Between a servo's covers, this 40.8 x 20.1 mm housing holds motor and electronics under the gears. From the middle of its lower face (z up, upper seam 20.3) it locates a 17 x 19 motor at x 9.8, top z 15.5, with a 5 mm pilot and two M1.6 screws 11 apart; a 13 x 5.5 potentiometer at x -10.2, top z 17.1, its 3 mm shaft reaching up to z 24.7, its screw ear at 8.7 radius, 30 degrees; a 19.6 x 17 x 1 board at x -8.9, underside z 3.6; a 6 mm bearing bore at x -10.2, z 20.3 to 22.8 (199 N); 2 mm pins at x 0.8 from z 16.1 and x 9.8 from z 23.1; 2 mm through-screws at ±18, ±7.5; and a 5.6 mm grommet at -x. A 15.6 mm gear enters from -y at z 20.4 and drops to 18.4; a hollow 8.6 gear turns round x 9.8 to z 24.8. The top case's 38.7 x 18 mm opening fits over an upper lip, and the bottom cover's 39.2 x 18.5 mm lip, 0.8 high, enters from below. Yearly need: 100,000.

One moulding in PA6-GF30 puts all these seats in the same tool, so their spacing doesn't depend on assembly. A 1.2 mm deck divides the part and is sunk 2 mm below the upper seam, just under the sliding gear once that has dropped. The tool cores the part from both ends, and the long screw holes meet halfway.

The bearing sits on a 5.98 mm boss through which the potentiometer's shaft passes. Three ribs tie the boss to the rim, because it carries 199 N. Over the motor's pilot bore stands a pedestal, open where the gear slides in, with the end pin's socket on top. The upper lip is left open on that side too.

Six crush ribs centre the potentiometer, and others grip the board's edges under four ledges. A curved partition closes the motor's pocket. The gate is in the deck, which so stays longest under holding pressure.

CAD program (CadQuery, mm):

```python
"""Middle case. Motor and electronics housing, closed by the gear deck. Origin: the middle of the lower seam."""

import math
import cadquery as cq

LENGTH, WIDTH, CORNER_R = 40.8, 20.1, 1.0
MIDDLE_H = 20.3
DRAFT = 0.6
SCREW_X = 18.0
SCREW_Y = 7.5
DIMPLE_D = 1.8
DIMPLE_RIM_H = 0.1
WALL = 1.2
TOP_WALL = 1.05
THIN_WALL = 0.9
LIP_H, TOP_LIP_H, LIP_T, LIP_PLAY, REBATE_IN = 0.8, 1.2, 0.8, 0.08, 0.7
SCREW_D = 2.0
SCREW_HOLE_D = 2.2
PILOT_D = 1.7
SCREW_BOSS_R = 2.1
LEAD_IN, INSIDE_R, ROOM = 0.2, 0.3, 0.1  # ROOM: a side, between a moulding and what lies in it
CRUSH_RIBS, CRUSH_RIB_D, CRUSH, CRUSH_LEAD = 6, 0.8, 0.03, 0.4  # round ribs that centre a piece and grip it, CRUSH a side
LIP_RIB_X, LIP_RIB_Y = 14.5, 4.4  # the lips' ribs stand near the stiff corners
DECK_Z, DECK_RIB_T, DECK_RIB_H = -2.0, 1.0, 1.6  # the gear deck is sunk below the upper seam
DECK_GATE = (1.6, 4.2)  # near the deck's middle, over the partition
STAGE_1, STAGE_2 = (0.3, 9, 51, 0.45, 20), (0.3, 11, 49, 0.4, 20)
STAGE_4 = (0.5, 11, 33, 0.05, 25)


def centres(stage):
    return stage[0] * (stage[1] + stage[2]) / 2


def wheel(stage):
    return stage[0], stage[2], -stage[3], stage[4]


def tip_d(gear):
    module, teeth, shift, _ = gear
    return module * (teeth + 2 + 2 * shift)


OUTPUT_X = -LENGTH / 2 + 10.2
CENTRE_X = OUTPUT_X + centres(STAGE_4)
END_X = CENTRE_X + centres(STAGE_2)
MOTOR_X = CENTRE_X + centres(STAGE_1)
FLOAT = 0.1
WHEEL_B_Z = -0.1
HAT_H = 6.1
HAT_CROWN = 1.5
PINION_B_Z = WHEEL_B_Z + HAT_H
EDGE = 0.15  # chamfer at the mouths of the pin sockets
CENTRE_PIN_D = 2.0
CENTRE_PIN_L = 15
END_PIN_D = CENTRE_PIN_D
END_PIN_L = 8
PIN_TOP, PIN_BOSS_D, CENTRE_BOSS_D = 10.8, 3.8, 4.4
PUSH_FIT = 0.02
PEDESTAL_D, PEDESTAL_H, PEDESTAL_ROOM_H = 7.4, 2.9, 1.8
WHEEL_A_ROOM = tip_d(wheel(STAGE_1)) / 2 + 0.3  # half the width of the lane along which gear A slides in
BEARING = (6, 10, 2.5)
LOWER_BEARING_Z = 0.0
RING_T = 0.55
MOTOR_D = 17.0
MOTOR_FACE_Z = -4.8
MOTOR_PILOT_D = 5.0
MOTOR_SCREW_D = 1.6
MOTOR_SCREW_PITCH = 11.0
PARTITION_H = 10.5
POT_D = 13.0
POT_H = 5.5
POT_RING_H = 3.0
POT_SHAFT_D = 3.0
POT_EAR_R, POT_EAR_ANGLE, POT_EAR_T, POT_SCREW_L = 8.7, 30, 0.8, 5
POT_Z = DECK_Z - WALL
POT_EAR = (POT_EAR_R * math.cos(math.radians(POT_EAR_ANGLE)), POT_EAR_R * math.sin(math.radians(POT_EAR_ANGLE)))
BOARD_X = -8.9
BOARD_L = 19.6
BOARD_W = 17.0
BOARD_T = 1.0
BOARD_Z = 3.6  # its underside, from the lower seam
LEDGE_PITCH = 11.0
LEDGE_T = 0.9
LEDGE_W = 1.3
LEDGE_Y = 7.7
NECK_W = 5.6
NECK_LOW = -2.7
NECK_HIGH = 0.9
CORNERS = [(sx * SCREW_X, sy * SCREW_Y) for sx in (-1, 1) for sy in (-1, 1)]


def level(z, x=0):
    return cq.Workplane("XY", origin=(x, 0, z))


def lean(height):
    """How far a drafted wall leans in over that height."""
    return height * math.tan(math.radians(DRAFT))


def outline(inset):
    """The case's plan, drawn in by inset."""
    return (
        cq.Sketch()
        .rect(LENGTH - 2 * inset, WIDTH - 2 * inset)
        .vertices()
        .fillet(max(CORNER_R - inset, 0.5))
        .reset()
    )


def corner_bosses(r=SCREW_BOSS_R):
    """The four screw bosses, each run out past its corner."""
    reach = 6
    return (
        cq.Sketch()
        .rarray(2 * (SCREW_X - r) + reach, 2 * (SCREW_Y - r) + reach, 2, 2)
        .rect(reach, reach)
        .reset()
        .vertices()
        .fillet(r)
        .reset()
    )


def turned(points):
    """A half section through (radius, z) points, revolved about z."""
    return cq.Workplane("XZ").polyline(points).close().revolve(360, (0, 0, 0), (0, 1, 0))


def cone(place, r, end_r, height):
    """A cone with radius r at place and end_r at that height above it, or below it if negative."""
    direction = cq.Vector(0, 0, math.copysign(1, height))
    return cq.Workplane(obj=cq.Solid.makeCone(r, end_r, abs(height), cq.Vector(*place), direction))


def copies(part, places):
    """The part, set down at each of the places."""
    return cq.Workplane(obj=cq.Compound.makeCompound([part.val().moved(cq.Location(cq.Vector(*p))) for p in places]))


def dimple():
    """What the drill that takes off a sprue leaves below z = 0."""
    r = DIMPLE_D / 2
    return turned([(0, 0), (r, 0), (r, -DIMPLE_RIM_H), (0, -DIMPLE_RIM_H - r * math.tan(math.radians(31)))])


def room(wall, ceiling):
    """The drafted room inside a case part, with its ceiling's edge rounded."""
    return level(0).placeSketch(outline(wall)).extrude(ceiling, taper=DRAFT).faces(">Z").edges().fillet(INSIDE_R)


def crush_rib(height):
    """A round rib that stands on z = 0 and ends in a lead-in."""
    r = CRUSH_RIB_D / 2
    return turned([(0, 0), (r, 0), (r, height - CRUSH_LEAD), (r - LEAD_IN, height), (0, height)])


def hanging_rib(height):
    """The same rib, hung from z = 0."""
    return crush_rib(height).rotate((0, 0, 0), (1, 0, 0), 180)


def lip_ribs(inset, z):
    """The places of a lip's eight ribs, which press on a wall that lies inset from the outside."""
    inset += CRUSH_RIB_D / 2 - CRUSH
    return [(sx * x, sy * y, z) for x, y in ((LIP_RIB_X, WIDTH / 2 - inset), (LENGTH / 2 - inset, LIP_RIB_Y)) for sx in (-1, 1) for sy in (-1, 1)]


def grommet_notch():
    """The notch in the end wall, drawn as seen along x."""
    return (
        cq.Workplane("YZ", origin=(-LENGTH / 2 - 1, 0, 0))
        .polyline([
            (-NECK_W / 2, 0), (-NECK_W / 2 + 0.1, NECK_LOW), (NECK_W / 2 - 0.1, NECK_LOW),
            (NECK_W / 2, 0), (NECK_W / 2 - 0.05, NECK_HIGH), (-NECK_W / 2 + 0.05, NECK_HIGH),
        ])
        .close()
        .extrude(2.6)
    )


seam, deck, ceiling, motor_face = (MIDDLE_H + z for z in (0, DECK_Z, POT_Z, MOTOR_FACE_Z))
bore, boss_top, rim_in = BEARING[0], seam + LOWER_BEARING_Z + BEARING[2] - FLOAT, TOP_WALL + LIP_PLAY + LIP_T
case = level(0).placeSketch(outline(0)).extrude(seam, taper=DRAFT)

# the deck, sunk within a rim
well = (
    level(seam).placeSketch(outline(rim_in)).extrude(DECK_Z, taper=DRAFT)
    .cut(level(seam).placeSketch(corner_bosses()).extrude(DECK_Z, taper=-DRAFT))
)
case = case.cut(well).cut(dimple().translate((*DECK_GATE, deck)))

# room, and the rebate for the cover's lip
case = case.cut(room(WALL, ceiling))
bosses = (
    level(ceiling).placeSketch(corner_bosses(SCREW_BOSS_R + 0.05)).extrude(LIP_H - ceiling, taper=DRAFT)
    .intersect(level(ceiling).placeSketch(outline(WALL / 2)).extrude(LIP_H - ceiling, taper=DRAFT))
)
case = (
    case.union(bosses)
    .cut(level(0).placeSketch(outline(REBATE_IN)).extrude(LIP_H, taper=DRAFT))
    .cut(grommet_notch())
)

# curved partition round the motor
inner_r = MOTOR_D / 2 + ROOM
motor_top = (MOTOR_X, 0, ceiling)
partition = (
    cone(motor_top, inner_r + WALL, inner_r + WALL - lean(PARTITION_H), -PARTITION_H)
    .cut(cone(motor_top, inner_r, inner_r + lean(PARTITION_H), -PARTITION_H))
    .intersect(
        level(ceiling, MOTOR_X - 3 - MOTOR_D / 2).rect(MOTOR_D, WIDTH - WALL).extrude(-PARTITION_H, taper=DRAFT)
    )
)
case = case.union(partition)

# motor seat, and the boss under the centre pin
seat_h = ceiling - motor_face
case = (
    case.union(cone(motor_top, PEDESTAL_D / 2, PEDESTAL_D / 2 - lean(seat_h), -seat_h))
    .union(
        level(ceiling, MOTOR_X)
        .slot2D(MOTOR_SCREW_PITCH + PIN_BOSS_D, PIN_BOSS_D, 90)
        .extrude(-seat_h, taper=DRAFT)
    )
    .union(cone((CENTRE_X, 0, ceiling), CENTRE_BOSS_D / 2, CENTRE_BOSS_D / 2 - lean(seat_h), -seat_h))
)

# potentiometer pocket, whose ribs centre the body and hold it all round, and its screw boss
pot_screw = (OUTPUT_X + POT_EAR[0], POT_EAR[1])
pot_top = (OUTPUT_X, 0, ceiling)
pot_r = POT_D / 2 + ROOM
rib_r = POT_D / 2 + CRUSH_RIB_D / 2 - CRUSH
rib_angles = [math.radians(POT_EAR_ANGLE + i * 360 / CRUSH_RIBS) for i in range(CRUSH_RIBS)]
case = (
    case.union(cone(pot_top, pot_r + THIN_WALL + lean(POT_RING_H), pot_r + THIN_WALL, -POT_RING_H))
    .union(cone((*pot_screw, ceiling), SCREW_D + lean(POT_H), SCREW_D, POT_EAR_T - POT_H))
    .cut(cone(pot_top, pot_r, pot_r + lean(POT_H), -POT_H))
    .union(copies(
        hanging_rib(POT_RING_H),
        [(OUTPUT_X + rib_r * math.cos(a), rib_r * math.sin(a), ceiling) for a in rib_angles],
    ))
    .cut(cone(
        (*pot_screw, ceiling - POT_H + POT_EAR_T),
        PILOT_D / 2 + lean(2.5), PILOT_D / 2 - lean(2.5), POT_SCREW_L - 0.2,
    ))
)

# ledges for the board, each with a rib that grips its edge
ledge_y = LEDGE_Y + LEDGE_W / 2
ledge_h = ceiling - BOARD_Z - BOARD_T
grip_y = BOARD_W / 2 + CRUSH_RIB_D / 2 - CRUSH
case = case.union(
    level(ceiling, BOARD_X)
    .rarray(LEDGE_PITCH, 2 * ledge_y, 2, 2)
    .rect(LEDGE_T + 2 * lean(ledge_h), LEDGE_W + 2 * lean(ledge_h))
    .extrude(-ledge_h, taper=DRAFT)
).union(copies(
    hanging_rib(2 * BOARD_T),
    [(BOARD_X + sx * LEDGE_PITCH / 2, sy * grip_y, BOARD_Z + BOARD_T) for sx in (-1, 1) for sy in (-1, 1)],
))

# two ribs that keep the board off the motor
stop_h = ceiling - BOARD_Z + BOARD_T / 2
case = case.union(
    level(ceiling, BOARD_X + BOARD_L / 2 + 2 * ROOM + LEDGE_T / 2)
    .pushPoints([(0, -ledge_y), (0, ledge_y)])
    .rect(LEDGE_T + 2 * lean(stop_h), LEDGE_W + 2 * lean(stop_h))
    .extrude(-stop_h, taper=DRAFT)
)

# lip for the top case, open where gear A slides in; its ribs centre the top case without play
lip = (
    level(seam).placeSketch(outline(TOP_WALL + LIP_PLAY)).extrude(TOP_LIP_H)
    .cut(level(seam).placeSketch(outline(rim_in)).extrude(TOP_LIP_H))
    .cut(level(seam).placeSketch(corner_bosses()).extrude(TOP_LIP_H))
    .cut(level(seam, CENTRE_X).center(0, -WIDTH / 2).rect(2 * WHEEL_A_ROOM, WIDTH).extrude(TOP_LIP_H))
)
case = case.union(lip).union(copies(crush_rib(TOP_LIP_H), lip_ribs(TOP_WALL, seam)))

# shoulder for the lower bearing, and the pedestal over the motor pinion
for x, d, high in ((OUTPUT_X, bore + 2 * RING_T, LOWER_BEARING_Z - FLOAT), (MOTOR_X, PEDESTAL_D, PEDESTAL_H)):
    height = high - DECK_Z
    lane = level(deck, CENTRE_X).rect(2 * WHEEL_A_ROOM, WIDTH).extrude(height, taper=-DRAFT)
    case = case.union(cone((x, 0, deck), d / 2, d / 2 - lean(height), height).cut(lane))

# the lower bearing's boss, tied to the rim by three ribs
end_rib_l = OUTPUT_X + LENGTH / 2 - WALL
case = (
    case.union(level(deck, OUTPUT_X).rect(DECK_RIB_T, WIDTH - 2 * WALL).extrude(DECK_RIB_H, taper=DRAFT))
    .union(level(deck, OUTPUT_X - end_rib_l / 2).rect(end_rib_l, DECK_RIB_T).extrude(DECK_RIB_H, taper=DRAFT))
    .union(
        level(deck, OUTPUT_X)
        .circle((bore - PUSH_FIT) / 2)
        .extrude(boss_top - deck)
        .faces(">Z")
        .edges()
        .chamfer(LEAD_IN)
    )
    .cut(cone(
        pot_top,
        POT_SHAFT_D / 2 + ROOM + lean(boss_top - ceiling), POT_SHAFT_D / 2 + ROOM, boss_top - ceiling,
    ))
)

# the end pin's boss, over the motor's pilot bore
hat_seat = PINION_B_Z - HAT_CROWN - FLOAT
case = case.union(cone(
    (END_X, 0, seam + PEDESTAL_ROOM_H),
    PIN_BOSS_D / 2, PIN_BOSS_D / 2 - lean(4), hat_seat - PEDESTAL_ROOM_H,
)).cut(cone(
    (MOTOR_X, 0, motor_face),
    MOTOR_PILOT_D / 2 + 0.03, MOTOR_PILOT_D / 2 - 0.04, PEDESTAL_ROOM_H - MOTOR_FACE_Z,
))

# pin sockets
for x, mouth, pin_d, pin_l in ((CENTRE_X, DECK_Z, CENTRE_PIN_D, CENTRE_PIN_L), (END_X, hat_seat, END_PIN_D, END_PIN_L)):
    case = (
        case.cut(level(seam + mouth, x).circle((pin_d + PUSH_FIT) / 2).extrude(-(mouth - PIN_TOP + pin_l)))
        .cut(cone((x, 0, seam + mouth), pin_d / 2 + EDGE, (pin_d + PUSH_FIT) / 2, -EDGE))
    )

# motor screws
case = case.cut(
    level(deck, MOTOR_X)
    .pushPoints([(0, -MOTOR_SCREW_PITCH / 2), (0, MOTOR_SCREW_PITCH / 2)])
    .circle(MOTOR_SCREW_D / 2 + 0.1)
    .extrude(motor_face - deck)
)

# case screws: cored from both ends
for x, y in CORNERS:
    for height in (seam / 2, -seam / 2):
        case = case.cut(cone((x, y, seam / 2), SCREW_HOLE_D / 2, SCREW_HOLE_D / 2 + lean(seam / 2), height))

result = case
```
